Four bars tie the sheet covers of a plasma source to its two plasma blocks; at 400 sources that makes 1,600 a year. Each stands on a block's flat side, over an M5 threaded hole. Take that hole as the origin, with u along the case, v towards the nearer long side and w away from the block.

- A side plate's seat lies at w 34.5. On the hole's axis it has a pocket 9 mm across and 5.3 mm deep, which an M5 cap head may use to guide the plate on.
- Cover lips of 2 mm sheet lie against the bar at u -6.35 and u +6.35. An M3 screw reaches 4 mm past each lip at v 9, w 16.5.
- The covers' outer faces are at v 19. The bar shows between them and should be flush.
- A core clamp begins at v -14.

Pushing in the power plug puts up to 64 N on a bar along u, at w 16.5. The bar is touched, so it must be earthed.

Five of this bar's six faces are seats or visible surfaces, so a plain block sawn from 12.7 x 25.4 mm 6061-T6 bar is enough. It is cut 34.5 mm long to fill the space between plasma block and side plate, then drilled and black anodised, with contact areas masked for earthing.

The 12.7 mm width spans the two cover lips. The 25.4 mm depth runs from the covers' outer faces to 6.4 mm behind the M5 axis. This leaves at least 3.6 mm of metal round the 5.5 mm hole and stays 7.6 mm clear of the core clamp.

One M3 thread goes right through the width and serves both covers. Two screws entering 4 mm each do not meet in 12.7 mm. It passes the M5 hole with 4.7 mm of metal between them.

The plug's push gives 64 x 16.5 = 1,060 Nmm at the foot, or under 2 N/mm².

CAD program (FreeCAD, mm):

```python
"""Mounting bar.

The brief's datum, the M5 hole in the block's side, lies at (0, -76, 49.5) here.
u runs along x, v along -y and w along z.
"""

import FreeCAD as App
import Part
from FreeCAD import Vector

X = Vector(1, 0, 0)
Z = Vector(0, 0, 1)
CLEAR = {2: 2.4, 3: 3.4, 4: 4.5, 5: 5.5}
WIDTH = 184
MID = WIDTH / 2
FLOOR = 8
INSIDE = MID - FLOOR
COVER_Y = 95
SEAM_Y = 85
SEAM_Z = 66
BAR_W = 12.7
BAR_H = 25.4
BLOCK_W = 99
SIDE = BLOCK_W / 2
BAR_SCREW_Y = -76

bar = Part.makeBox(BAR_W, BAR_H, INSIDE - SIDE, Vector(-BAR_W / 2, -COVER_Y, SIDE))
screw_hole = Part.makeCylinder(CLEAR[5] / 2, INSIDE - SIDE, Vector(0, BAR_SCREW_Y, SIDE), Z)
tapped_hole = Part.makeCylinder(3 / 2, BAR_W, Vector(-BAR_W / 2, -SEAM_Y, SEAM_Z), X)

result = bar.cut(screw_hole).cut(tapped_hole)
Part.show(result)
```
